This part turns with a milling spindle at up to 4,000 rpm, throws coolant outward before it reaches the bearings, and also sets the front bearing's place. It fits a 45.01 mm journal between the nose's shoulder, the datum, and the bearing's inner ring, whose face must stand 29 mm behind it; a nut clamps the row together. Around it lie fixed parts: a chamber of 88 mm diameter from 1 mm ahead of the shoulder to 7 mm behind it, and then a cap with a 54.5 mm bore up to 27 mm. The bearing's inner ring is 54 mm across at its face. Yearly need: 300.

Two jobs share one piece: a disc that throws and a hub that spaces. The disc is 86 mm across and 6.5 mm thick, which leaves 1 mm to the chamber wall and 0.5 mm to the cap behind. At 4,000 rpm its rim runs at π x 0.086 x 66.7 = 18.0 m/s, enough to fling drops off.

The hub is 54 mm, so it backs the bearing's inner ring without reaching the outer one, and leaves a 0.25 mm gap in the cap's bore as a second seal. Overall length is 29 mm. Both end faces are ground parallel, because any tilt would pass straight into the bearing.

The bore is 45.04 mm, a 0.03 mm sliding fit on the journal. A 1 mm chamfer at its front keeps a corner radius on the shaft from holding the face off the shoulder. C45 carries the clamping load unhardened; the piece is turned from bar and blackened.

The model, in CadQuery:

```python
"""Flinger."""

import cadquery as cq

NOSE = 50
NOSE_L = 26
X_FRONT = 5
CAP_PILOT = 88

HUB_D, FLINGER_L = 54, X_FRONT + NOSE - NOSE_L
DISC_D, DISC_L = CAP_PILOT - 2, 6.5
BORE_D = 45.04

result = (
    cq.Workplane("XY")
    .circle(DISC_D / 2)
    .extrude(DISC_L)
    .edges("%CIRCLE")
    .chamfer(0.5)
    .faces(">Z")
    .workplane()
    .circle(HUB_D / 2)
    .extrude(FLINGER_L - DISC_L)
    .faces(">Z")
    .workplane()
    .hole(BORE_D)
    .faces(">Z")
    .edges()
    .chamfer(0.4)
    .faces("<Z")
    .edges(cq.selectors.RadiusNthSelector(0))
    .chamfer(1)
)
```
